- Brings current into a small 6 V motor: 0.55 A running, up to 2.2 A for seconds at stall. The user solders a wire to it by hand.
- Datum: the steel end plate's inner face, outward positive, mm.
- It passes a plastic holder by a slot 2.1 × 0.4, from -1.0 to 0.76, and must stay put when the wire is pushed or pulled.
- Inside, it carries a bronze brush leaf, 0.12 thick and 2 wide. The leaf has two 0.4 holes at -2.24, lying 0.15 and 1.65 from the slot's middle toward the motor's axis.
- The joint to the leaf must conduct and must not turn.
- 400,000 a year, two to a motor.

Everything here can be had from one flat strip: brass C260, 0.3 thick, pierced, blanked and tinned for soldering.

The tag is 2 wide, to fit the slot, and reaches out to 5.36 with a rounded nose and a 1 mm eye for the wire. Beside the eye 0.3 mm² of metal remains, so a stall puts up to 7.3 A/mm² through it for seconds.

Inside the holder the strip widens by 1.3 toward the axis. That shoulder stops it at -1.0 against a pull, and gives room for the leaf. After insertion a small lug is staked out of the tag at 0.76, against the holder's outer side, and takes the push.

The leaf needs no separate rivets. Two 0.4 studs are pushed out of the brass, leaving 0.7 dimples behind, and headed over the leaf. Two of them stop it from turning.

The model, in FreeCAD:

```python
"""Terminal."""

import FreeCAD as App
import Part
from FreeCAD import Vector

CAN_L = 30.8
SHEET = 0.76
TAB_H = 0.8
END_PLATE_Z = CAN_L - TAB_H - SHEET
HOLDER_WALL = 1
TERMINAL_PITCH = 18.3
TERMINAL_W = 2
TERMINAL_T = 0.3
TERMINAL_OUT = 3.8
TERMINAL_HOLE = 1
TERMINAL_SHOULDER = 1.3  # stops on the inside of the holder
LUG = (0.6, 1, 0.25)  # staked out of the tag's root, outside the holder: width, length, height
BRUSH_Z = 27
ARM_T = 0.12
ARM_W = 2
RIVET_RADII = (7.5, 9)  # two studs, pushed out of the terminal through the leaf's foot and headed
RIVET_D = 0.4
RIVET_HEAD = (0.6, 0.15)  # diameter, height
RIVET_DIMPLE_D = 0.7


def outline(points):
    """A face through points."""
    return Part.Face(Part.makePolygon(points + points[:1]))


def terminal_corners():
    """Across the tag, and along the axis from the end plate's inner face. The third number rounds the corner."""
    half, tip, tail = TERMINAL_W / 2, CAN_L + TERMINAL_OUT - END_PLATE_Z, BRUSH_Z - ARM_W / 2 - END_PLATE_Z
    inner, corner, nose = -half - TERMINAL_SHOULDER, TERMINAL_T / 2, 0.35 * TERMINAL_W
    return [(-half, tip, nose), (-half, -HOLDER_WALL, corner), (inner, -HOLDER_WALL, corner), (inner, tail, corner), (half, tail, corner), (half, tip, nose)]


TERMINAL_EYE = (0, CAN_L + TERMINAL_OUT - END_PLATE_Z - TERMINAL_W / 2)


def blanked_terminal():
    """Flat on z = 0, the solder tag toward +y."""
    corners = terminal_corners()
    blank = outline([Vector(x, y, 0) for x, y, size in corners]).extrude(Vector(0, 0, TERMINAL_T))
    for x, y, size in corners:
        middle = Vector(x, y, TERMINAL_T / 2)
        blank = blank.makeFillet(size, [e for e in blank.Edges if e.CenterOfMass.distanceToPoint(middle) < 1e-4])
    return blank.cut(Part.makeCylinder(TERMINAL_HOLE / 2, TERMINAL_T, Vector(*TERMINAL_EYE, 0)))


def lug_wedge(z):
    """The lug's wedge standing on height z."""
    width, length, height = LUG
    x = -width / 2
    profile = outline([Vector(x, SHEET, z), Vector(x, SHEET + length, z), Vector(x, SHEET, z + height)])
    return profile.extrude(Vector(width, 0, 0))


head_d, head_h = RIVET_HEAD
part = blanked_terminal().fuse(lug_wedge(TERMINAL_T)).cut(lug_wedge(0))
for radius in RIVET_RADII:
    x, y = radius - TERMINAL_PITCH / 2, BRUSH_Z - END_PLATE_Z
    stud = Part.makeCylinder(RIVET_D / 2, TERMINAL_T + ARM_T, Vector(x, y, 0))
    dimple = Part.makeCylinder(RIVET_DIMPLE_D / 2, head_h, Vector(x, y, 0))
    head = Part.makeCylinder(head_d / 2, head_h, Vector(x, y, TERMINAL_T + ARM_T))
    part = part.fuse(stud).cut(dimple).fuse(head)

result = part.removeSplitter()
Part.show(result)
```
